A 6.6 t gantry rides on two long beds, and this plate is its foot on one side. X runs along the bed from the gantry's middle, Y across from the machine's middle; all in mm.

- Below: four roller blocks at X ±840, Y 1760 and X ±1190, Y 2350. Each has four M14 threads, 95 apart in X and 116 in Y.
- Above: two welded box beams at X ±960 to ±1300, and an end beam at Y 2082 to 2274.
- Drive: a reducer with its axis at X 0, Y 2187. Its foot is 230 × 140, with four M12 screws 196 apart in X and 90 in Y, and its spigot is 100 across. Its 93 mm pinion hangs below and must slide in from outside, because the frame closes the top.
- A read head hangs at X 1370, Y 2092, on two M6 screws 50 apart in X. The bed's end buffer strikes the plate's edge at X 1450.
- A sheet hood on top is held by four M8 screws at X ±120 and ±550, Y 2050.

Load: about 35 kN of weight, and 15 kN peak drive force along X. Eight a year.

Blocks, beams, drive and buffer all meet here, and no two line up, so a thick plate carries the offsets. It is S355, 40 mm thick, 2,750 mm long and 756 mm wide, flame-cut because the outline needs no accuracy.

The inner blocks sit 120 mm beside the beams' webs. About 9 kN per block over that distance is light work for 40 mm of steel, and the plate barely bends.

A slot 106 mm wide runs in from the outer edge to the drive's axis. The complete drive slides in through it with the pinion already fitted, which leaves about 6.5 mm on each side of the pinion and 3 mm on each side of the spigot. Four M12 threads hold the reducer.

One end is longer, to X 1450, so that the buffer meets the plate before it reaches anything else.

All holes are drilled after the frame is welded, because shrinkage would shift them. The block faces are only ground free of scale, since the welded frame is too large for the mill. Paint follows last, and leaves those faces bare.

Rolled and welded plate can be out of flat by a millimetre or more, while preloaded roller blocks bear only a few hundredths. So at assembly the frame is set level on jacks, about 2 mm clear of its blocks, and the gaps are filled with casting resin for machine guideways. The blocks' tops and the screws get release agent first, so that they come free again, and the screws are tightened only when the resin is hard.

The frame then stands about 2 mm higher. The M14 screws, 60 long, still reach 18 mm into the blocks, and the pinion meshes with the rack over 34 mm instead of 36. The read head gets a shim of about 2 mm, chosen to keep its gap over the scale.

CAD program (build123d, mm):

```python
"""Sole plate."""

from collections import namedtuple
from math import cos, radians, sin, tan
from build123d import *

DOWN = (0, 0, -1)
BOTH = (-1, 1)
PITCH = {3: 0.5, 4: 0.7, 5: 0.8, 6: 1, 8: 1.25, 10: 1.5, 12: 1.75, 14: 2, 16: 2, 20: 2.5}
CLEAR = {3: 3.4, 4: 4.5, 5: 5.5, 6: 6.6, 8: 9, 10: 11, 12: 13.5, 14: 15.5, 16: 17.5, 20: 22}  # ISO 273 medium
POINT = 0.3  # a 118 degree drill's point, in diameters
Bore = namedtuple("Bore", "at way d depth kind blind pitch")


def holes(spots, way, d, depth, kind="drilled", blind=False, pitch=None):
    """Holes that start at spots: drilled, reamed or tapped; or, with a flat floor, sunk or bored."""
    return [Bore(tuple(at), tuple(way), d, depth, kind, blind, pitch or PITCH.get(d)) for at in spots]


def grid(xs, ys, zs):
    return [(x, y, z) for x in xs for y in ys for z in zs]


def pair(half, about=0):
    return (about - half, about + half)


X_RAIL_Y = (1760, 2350)
X_BLOCK_HOLES = (95, 116)
RACK_Y = 2145
SCALE_Y = 2092
PINION_D = 4 * 20 / cos(radians(19.53))
FRAME_X = 1300
SOLE_T = 40  # about 2 mm of casting resin goes between plate and blocks at assembly
SOLE_X = (-FRAME_X, 1450)
SOLE_Y = (1680, 2436)
X_BLOCKS = [(s * x, y) for x, y in zip((840, 1190), X_RAIL_Y) for s in BOTH]
X_BLOCK_SCREWS = [(x + u, y + v) for x, y in X_BLOCKS for u, v, _ in grid(pair(X_BLOCK_HOLES[0] / 2), pair(X_BLOCK_HOLES[1] / 2), [0])]
PINION_Y = RACK_Y + PINION_D / 2
REDUCER_SCREWS = grid(pair(98), pair(45), [20])
READER_X = 1370
HOOD_Y = 1880
STRAP_X = (-550, -120, 120, 550)
STRAP_SCREW = 170
SOLE_HOLES = (holes([(x, y, SOLE_T / 2) for x, y in X_BLOCK_SCREWS], DOWN, CLEAR[14], SOLE_T) + holes([(x, PINION_Y + y, SOLE_T / 2) for x, y, _ in REDUCER_SCREWS], DOWN, 12, SOLE_T, "tapped")
              + holes(grid(pair(25, READER_X), [SCALE_Y], [SOLE_T / 2]), DOWN, CLEAR[6], SOLE_T) + holes(grid(STRAP_X, [HOOD_Y + STRAP_SCREW], [SOLE_T / 2]), DOWN, 8, SOLE_T, "tapped"))


def outline(points, plane=Plane.XY):
    """Sketch of a closed outline; a third number rounds that corner."""
    corners = []
    for before, p, after in zip(points[-1:] + points[:-1], points, points[1:] + points[:1]):
        here, r = Vector(p[:2]), p[2] if len(p) > 2 else 0
        a, b = ((Vector(q[:2]) - here).normalized() for q in (before, after))
        half = radians(a.get_angle(b)) / 2
        corners.append([here + a * (r / tan(half)), here + (a + b).normalized() * (r / sin(half) - r), here + b * (r / tan(half))] if r else [here])
    with BuildSketch(plane) as sketch:
        with BuildLine():
            for corner, following in zip(corners, corners[1:] + corners[:1]):
                if len(corner) == 3:
                    ThreePointArc(*corner)
                if (following[0] - corner[-1]).length > 1e-5:
                    Line(corner[-1], following[0])
        make_face()
    return sketch.sketch


def pilot_of(bore):
    """Diameter and full depth of the drill that goes before a tap or reamer."""
    if bore.kind == "tapped":
        return round(bore.d - bore.pitch + 0.01, 1), bore.depth + (2 * bore.pitch if bore.blind else 0)
    if bore.kind == "reamed":
        return round(bore.d) - (0.2 if bore.d < 13.2 else 0.5), bore.depth + (1 if bore.blind else 0)
    return bore.d, bore.depth


def drill(bores):
    cuts = []
    for bore in bores:
        d, deep = pilot_of(bore)
        pointed = bore.blind and bore.kind != "reamed"
        floor = [(bore.d / 2, bore.depth), (d / 2, bore.depth), (d / 2, deep), (0, deep + POINT * d)] if pointed else [(bore.d / 2, deep), (0, deep)]
        face = Face(Wire.make_polygon([(r, 0, z) for r, z in dict.fromkeys([(0, 0), (bore.d / 2, 0), *floor])]))
        cuts.append(Plane(bore.at, z_dir=bore.way) * Solid.revolve(face, 360, Axis.Z))
    add(cuts, mode=Mode.SUBTRACT)


(x0, x1), (y0, y1) = SOLE_X, SOLE_Y
with BuildPart() as plate:
    extrude(outline([(x0, y0), (x1, y0), (x1, y1), (53, y1), (53, PINION_Y - 53, 53), (-53, PINION_Y - 53, 53), (-53, y1), (x0, y1)]), SOLE_T / 2, both=True)
    drill(SOLE_HOLES)

result = plate.part
```
